A camera gimbal hangs under a drone's nose from this frame, on four soft dampers. Datum: the gimbal housing's rear face F on the roll axis; distances are forward of F, sideways and below the axis.

- Dampers at 60.6 forward, ±54.5, and 3.1 forward, ±28.5. Each has a Ø6.3 neck for a 1.5 mm plate whose top lies 16.9 below; above it is a Ø8.6 bulb. Sideways sway: 1 mm at most.
- The nose's underside is 10 below, and falls to 11.7 toward its rear. From 5 forward on back, the battery bay's side walls hang at ±35.4, down to 13 below at the rear dampers and 15 below at F.
- Housing: its foot is 29 wide and reaches 25 below, with two pilot holes for 2.2 mm tapping screws at ±9, 20 below.
- Moving parts sweep radius 40 about the axis beyond 20 forward, and 36 narrowing to 28 from there back to 11.
- A driver must reach screws above, at 37.6 forward, ±52.5.
- 160 g in all; 10 g landings bend the housing's joint with 0.63 N m.
- 1,500 a year, outdoors.

The dampers stand at the corners of a trapezium, and the camera moves between the front two. That leaves a U: two curved limbs outside the sweep and a bar behind the housing. I mould it in PA6-GF30 as a channel open below, 5.9 mm high with 1.5 mm walls and ribs across, stiff for little weight.

Each damper sits in a cup with a 1.5 mm floor for its neck. The cup's bore is 9.4 round the 8.6 bulb, which leaves 0.4 mm all round. But the bulb's foot moves with the frame: at the cup's rim, 4.4 mm up the 6.9 mm to the nose, the gap of 0.5 mm closes by only 0.64 of the sway, so the bulb touches at about 0.8 mm. In a 10.4 bore it would touch at about 1.6 mm, too late. The cups are 12.6 outside, so that the rear ones meet their ribs. Fully round, the rear cups would bulge to 34.9 from the middle, 0.5 mm from the battery bay's walls, and strike them before the sway reaches 1 mm. So I cut them flat on that side, to 34.3 at the rim: the bay's walls are then 1.1 mm away, and the cup's own wall is still 1 mm thick. The bulb is soft, so the 1 mm limit is to be tested.

The housing's screws lie below the channel, so a wall hangs from the bar, 29 mm wide and up to 3.7 thick. The landing moment bends it with roughly 15 MPa beside the screws' counterbores. These leave 1.8 mm under the heads.

Two 5 mm holes through the limbs let the driver reach the nose's screws. One slide forms the housing's seat, another the screw holes.

CAD program (CadQuery, mm):

```python
"""Gimbal carrier. x: left, y: aft, z: up; the brief's datum, F on the roll axis, is at (0, -61.4, 38)."""

import math
import cadquery as cq

DRAFT = 1
PRONG_X = 54.5
PRONG_Y = -122
CASE_SCREWS = [(sx * x, y, z) for x, y, z in ((52.5, -99, 35.5), (25, -52.5, 45), (31, 76, 41.5)) for sx in (1, -1)]  # the first two are the nose's screws; z is not used here
DAMPERS = [(sx * x, y) for x, y in ((PRONG_X, PRONG_Y), (28.5, -64.5)) for sx in (1, -1)]
DAMPER_NECK = 6.4
TAP_CLEAR = 2.4
CARRIER_Z, DAMPER_CUP = (19.6, 25.5), (9.4, 21.1)
CUP_FLAT = 34.4  # from the middle: the rear cups are flat here, and clear the battery bay's walls by 1.1 at the rim
CARRIER_OUT = [(61.3, PRONG_Y), (60.5, -105), (56, -88), (44.8, -75), (34.2, -65.8)]
CARRIER_IN = [(47.7, PRONG_Y), (46.5, -104), (43, -90), (37, -79), (30, -72.3)]
CARRIER_RIBS = [(53.5, -105, 10, 11.8), (49, -89, 25, 11), (40.3, -76.4, 45, 6.6), (19.4, -68.6, 28, 8.4), (19.4, -62.4, -28, 8.4)]  # x, y, turn, length
HOUSING_Y = (-72, -61.4)
FOOT_X = 14.5
FOOT_Z = 13
HOUSING_SCREWS = [(9, 18), (-9, 18)]


def lean(depth, draft=DRAFT):
    return abs(depth) * math.tan(math.radians(draft))


def post(d, z0, z1, at=(0, 0), draft=0):
    """A round post, d across at z0, that narrows toward z1 by its draft."""
    return cq.Workplane(
        obj=cq.Solid.makeCone(d / 2, d / 2 - lean(z1 - z0, draft), z1 - z0, cq.Vector(at[0], at[1], z0), cq.Vector(0, 0, 1))
    )


def slab(w, length, z0, z1, at=(0, 0), draft=0):
    """A rectangle carried from z0 to z1; it narrows toward z1 by its draft."""
    step = lean(z1 - z0, draft)
    return (
        cq.Workplane("XY", origin=(at[0], at[1], z0))
        .rect(w, length)
        .workplane(offset=z1 - z0)
        .rect(w - 2 * step, length - 2 * step)
        .loft(ruled=True)
    )


CARRIER_BAR_Y = HOUSING_Y[1]


def carrier_plan(inset, z):
    """The left half of the U, to a little past the middle."""
    def spline(points):
        return cq.Edge.makeSpline(points, parameters=list(range(len(points))))

    def moved(points, way):
        points = [cq.Vector(x, y, z) for x, y in points]
        curve = spline(points)
        turns = [cq.Vector(0, 1, 0)] + [curve.tangentAt(i, mode="parameter") for i in range(1, len(points))]
        return [p + cq.Vector(-t.y, t.x, 0) * (way * inset) for p, t in zip(points, turns)]

    out, inn = moved(CARRIER_OUT, 1), moved(CARRIER_IN, -1)
    back, front = CARRIER_BAR_Y + 3.7 - inset, CARRIER_IN[-1][1] + inset
    side, bar = FOOT_X + 0.4 + inset, CARRIER_BAR_Y + inset - 0.2
    corners = [
        out[-1],
        *[cq.Vector(x, y, z) for x, y in ((31.5 - inset, back), (-1, back), (-1, bar), (side, bar), (side, front))],
        inn[-1],
    ]
    tip = cq.Vector(PRONG_X, PRONG_Y - (out[0].x - inn[0].x) / 2, z)
    return cq.Wire.assembleEdges([
        spline(out),
        *[cq.Edge.makeLine(a, b) for a, b in zip(corners, corners[1:])],
        spline(inn),
        cq.Edge.makeThreePointArc(inn[0], tip, out[0]),
    ])


low, top = CARRIER_Z
carrier = cq.Workplane(obj=cq.Solid.makeLoft([carrier_plan(0, low), carrier_plan(0.2, top)], True))
carrier = carrier.cut(cq.Workplane(obj=cq.Solid.makeLoft([carrier_plan(1.5, low - 1), carrier_plan(1.7, top - 1.5)], True)))

front_cup, rear_cup = [post(DAMPER_CUP[0] + 3.2, low, top, at, -DRAFT) for at in DAMPERS[::2]]
rear_cup = rear_cup.cut(slab(8, 20, low - 1, top + 1, (CUP_FLAT + 4, DAMPERS[2][1]), draft=-DRAFT))
carrier = carrier.union(front_cup).union(rear_cup)

for x, y, turn, length in CARRIER_RIBS:
    rib = slab(length, 1, low + 0.6, top - 1, draft=-DRAFT)
    carrier = carrier.union(rib.rotate((0, 0, 0), (0, 0, 1), turn).translate((x, y, 0)))

carrier = carrier.cut(cq.Workplane("XY").box(2, 100, 40, centered=False).translate((-2, -100, 0)))
carrier = carrier.mirror("YZ", union=True)

# the wall that carries the roll housing
carrier = (
    carrier
    .union(slab(2 * FOOT_X, 3, low, top - 1, (0, CARRIER_BAR_Y + 1.4), draft=-DRAFT))
    .union(slab(2 * FOOT_X, 4, low, FOOT_Z + 1, (0, CARRIER_BAR_Y + 1.7), draft=DRAFT))
    .cut(
        cq.Workplane("XY")
        .box(2 * FOOT_X + 0.4, 1, 40, centered=(True, False, False))
        .translate((0, CARRIER_BAR_Y - 1, 0))
    )
)

for at in DAMPERS:
    carrier = carrier.cut(post(DAMPER_CUP[0], DAMPER_CUP[1], top + 1, at, -DRAFT))

below = cq.Workplane("XY", origin=(0, 0, low - 1))
carrier = carrier.cut(below.pushPoints(DAMPERS).circle(DAMPER_NECK / 2).extrude(top - low + 1))
# for the driver, at the nose's screws
carrier = carrier.cut(below.pushPoints([(x, y) for x, y, _ in CASE_SCREWS[:2]]).circle(5 / 2).extrude(top - low + 2))

for d, start, end in ((TAP_CLEAR, -1, 3), (4.6, 1.8, 9)):
    carrier = carrier.cut(
        cq.Workplane("XZ", origin=(0, CARRIER_BAR_Y + start, 0))
        .pushPoints(HOUSING_SCREWS)
        .circle(d / 2)
        .extrude(start - end)
    )

result = carrier
```
